- Job: floor under the deck of a load port for wafer pods. It keeps dropped screws and dirt out of the wiring below.
- Datum: middle of the port frame's top back edge; y runs forward.
- It lies on level rails at y 0 to 50 and y 370 to 420, and on one along each side. At both back corners 50 x 50 tubes end open at the top.
- Side walls stand at x ±645.5. A shutter slides 4 mm behind the datum. Button bodies in front reach back to y 472.
- The deck above covers x ±555, y 8 to 460, with front corners of radius 55. At x ±252.5 the deck and the pod plates on it are open for the crane's fork, from the back edge to about y 335. Its two legs stand on this part at x ±490, with M6 screws passing down at y 25 and 395. The legs' height is matched to this part.
- Five sensor leads, one with an M8 plug, come up at each of x ±252.5, y 320.
- Deck and two full pods weigh about 55 kg, or 135 N at each screw.
- Yearly need: 24.

This is a cover that also gets clamped under the deck's legs, so it should be flat and keep its thickness. I use bare 304 sheet, 2 mm thick, cut by laser and passivated. Paint would be squeezed and chipped under the legs.

It needs no folds. The widest free span between the rails is 320 mm, where the sheet sags less than 0.2 mm under its own weight and carries only leads. The legs' 135 N at each screw goes straight down into the rails.

The outline is 1279 x 452 mm. That leaves 6 mm to each side wall, covers the open tubes at the back corners but for a 2 mm slit, and ends 8 mm behind the deck's front edge, out of sight but for about 110 mm at each end, beyond the deck's rounded corners. The back edge is flush with the frame, 4 mm clear of the shutter.

Four 6.6 mm holes pass the M6 screws. Two holes of 40 mm let the leads through with the plug already fitted. Each lies straight under the 26 mm wide tip of a fork opening, and five leads of about 4 mm fill little of it, so with no pod in place a dropped screw would fall through a plain hole to the wiring. I therefore close each with a bought rubber membrane grommet for a 40 mm hole in 2 mm sheet. Its membrane is slit with a knife: 16 mm long for the M8 plug, which is about 10 mm thick and so 31 mm round, and 5 mm for each of the other four leads. The slits close on the leads, and a dropped screw stays on the membrane. The grommet also keeps the leads off the cut edge.

The model, in build123d:

```python
"""Port pan. The origin is the brief's datum, at the part's underside, but y runs to the back here: the part lies at y -452 to 0."""

from collections import namedtuple
from build123d import *

TUBE = 50
PLATE = 2
PORT_W = 1295
PORT_X = -PORT_W / 2
PORT_PITCH = 505
CAP = "ISO4762"
CLEARANCE = {3: 3.4, 4: 4.5, 5: 5.5, 6: 6.6, 8: 9, 10: 11, 12: 13.5}
Screws = namedtuple("Screws", "kind m length grip seats sink hole", defaults=(0, 0))
UP, DOWN, LEFT, RIGHT, FRONT, BACK = (0, 0, 1), (0, 0, -1), (-1, 0, 0), (1, 0, 0), (0, -1, 0), (0, 1, 0)
ACROSS = {UP: RIGHT, DOWN: RIGHT, FRONT: RIGHT, BACK: LEFT, RIGHT: BACK, LEFT: FRONT}
ABOVE = (Align.CENTER, Align.CENTER, Align.MIN)
HERE, CUT = Location(), Mode.SUBTRACT


def several(value):
    return value if isinstance(value, (list, tuple, range)) else [value]


def both(half, middle=0):
    return (middle - half, middle + half)


def seat(x, y, z, out=UP, along=None):
    """A place on a face, its z pointing out of that face."""
    return Location(Plane((x, y, z), along or ACROSS[out], out))


def grid(xs, ys, zs, out=UP, along=None):
    return [seat(x, y, z, out, along) for x in several(xs) for y in several(ys) for z in several(zs)]


def spots(points, z=0, out=UP):
    return [seat(x, y, z, out) for x, y in points]


def spread(frames, places):
    return [frame * place for frame in several(frames) for place in several(places)]


def point(place):
    return [round(v, 4) for v in place.position]


def heading(place, way=UP):
    return [round(v, 6) for v in (place * Pos(*way)).position - place.position]


def boss(d, z0, z1, at=HERE, mode=Mode.ADD):
    with Locations(*spread(at, Pos(0, 0, z0))):
        Cylinder(d / 2, z1 - z0, align=ABOVE, mode=mode)


def bore(d, z0, z1, at=HERE):
    boss(d, z0, z1, at, CUT)


def pad(sketch, z0, z1, at=HERE, mode=Mode.ADD):
    """Extrudes a sketch from z0 to z1 of each place."""
    for place in several(at):
        extrude(place * Pos(0, 0, z0) * sketch, z1 - z0, dir=heading(place), mode=mode)


def oblong(xs, ys, radius=0):
    with BuildSketch() as shape:
        with Locations((sum(xs) / 2, sum(ys) / 2)):
            Rectangle(xs[1] - xs[0], ys[1] - ys[0])
        if radius:
            fillet(shape.vertices(), radius)
    return shape.sketch


SILL_Z, DECK_RAIL_Y = 810, -395  # top of the port's frame; its rail under the deck
PORT_DECK = Pos(PORT_X, 0, 842)
PORT_DECK_Y = (-460, -8)
DECK_LEG_SPAN, DECK_LEG_H = -TUBE / 2 - DECK_RAIL_Y, PORT_DECK.position.Z - SILL_Z - PLATE  # from the deck rail to the sill
DECK_LEGS = grid(both(490), DECK_RAIL_Y + DECK_LEG_SPAN / 2, -DECK_LEG_H)
PORT_DECK_SCREWS = Screws(CAP, 6, 45, 39, spread(DECK_LEGS, grid(0, both(DECK_LEG_SPAN / 2), 37)), 28)
PAN_HOLES = grid(both(PORT_PITCH / 2), -320, 0)

with BuildPart() as pan:
    pad(oblong(both(PORT_W / 2 - 8), (PORT_DECK_Y[0] + 8, 0), 4), 0, PLATE)
    bore(CLEARANCE[6], 0, PLATE, spots([point(screw)[:2] for screw in PORT_DECK_SCREWS.seats]))
    bore(40, 0, PLATE, PAN_HOLES)  # closed by slit membrane grommets

result = pan.part
```
